Two brushes turn side by side under a scrubber's deck plate, and a rubber skirt round them holds in the spray. This part carries the skirt round one brush; two of them close the ring.

Take the point midway between the brush axes as datum, with x along the line through them and z up from the floor, deck raised. The brush axis is at x 116. The brush's disc is 220 mm in diameter, with its top at z 65. The deck plate is 4 mm stainless 304 with its underside at z 88, and its rounded end has a radius of 120 about the brush axis.

The skirt is 2 mm thick with its upper edge at z 85. It lies against this part at a radius of 118, under a 1.5 mm clamping band. M4 × 8 screws at z 75 go in from outside: at x 15 on both straight sides, and at −60, 0 and 60 degrees round the end.

It is always wet with detergent. 3,000 a year.

Detergent and the stainless deck plate decide the material: 304, which can be TIG welded to the plate and passivated.

The part is a strip 4 mm thick and 26 high, laser cut flat with its five holes and then rolled to a U. The half circle has an inner radius of 114, which leaves 4 mm round the brush's disc. The two straight legs end 0.5 mm short of the middle, so the pair meets with a 1 mm gap and neither has to be trimmed.

The thickness comes from the screws. Skirt and band take 3.5 mm of the 8 mm, and the rest fills a tapped M4 hole through 4 mm. No nut sits inside, where the brush would throw dirt at it.

The lower edge at z 62 stops just below the top of the disc and leaves the bristles free. The skirt ends 3 mm under the deck plate, which leaves a strip outside for the weld.

The model, in OpenSCAD:

```openscad
// Deck rim.

$fn = 96;
RIM_FN = 360;
eps = 0.01;

SIDES = [-1, 1];
BRUSH_X = 116;
DECK_Z = 88;
SKIRT_GAP = 0.5;
SKIRT_SCREW_Z = 75;
SKIRT_SCREW_X = 15;
SKIRT_SCREW_ANGLES = [-60, 0, 60];

hole = 4;

radius = 114;  // inner radius
thickness = 4;
low = 62;      // lower and upper edge
high = DECK_Z;


module slot(r) {
    hull()
        for (side = SIDES)
            translate([side * BRUSH_X, 0])
                circle(r, $fn = RIM_FN);
}

// A cylinder along z, from start down to end.
module peg(d, start = 1, end = -14) {
    translate([0, 0, end])
        cylinder(d = d, h = start - end);
}

module skirt_screws(radius, d) {
    for (side = SIDES)
        translate([SKIRT_SCREW_X, side * radius, SKIRT_SCREW_Z])
            rotate([-90 * side, 0, 0])
                peg(d);

    for (angle = SKIRT_SCREW_ANGLES)
        translate([BRUSH_X, 0, SKIRT_SCREW_Z])
            rotate([0, 0, angle])
                translate([radius, 0, 0])
                    rotate([0, 90, 0])
                        peg(d);
}

module strip() {
    outer = radius + thickness;

    translate([0, 0, low])
        linear_extrude(high - low)
            difference() {
                intersection() {
                    slot(outer);
                    translate([SKIRT_GAP, -outer - 1])
                        square([BRUSH_X + outer + 1, 2 * outer + 2]);
                }
                slot(radius);
            }
}

difference() {
    strip();
    skirt_screws(radius + thickness, hole);
}
```
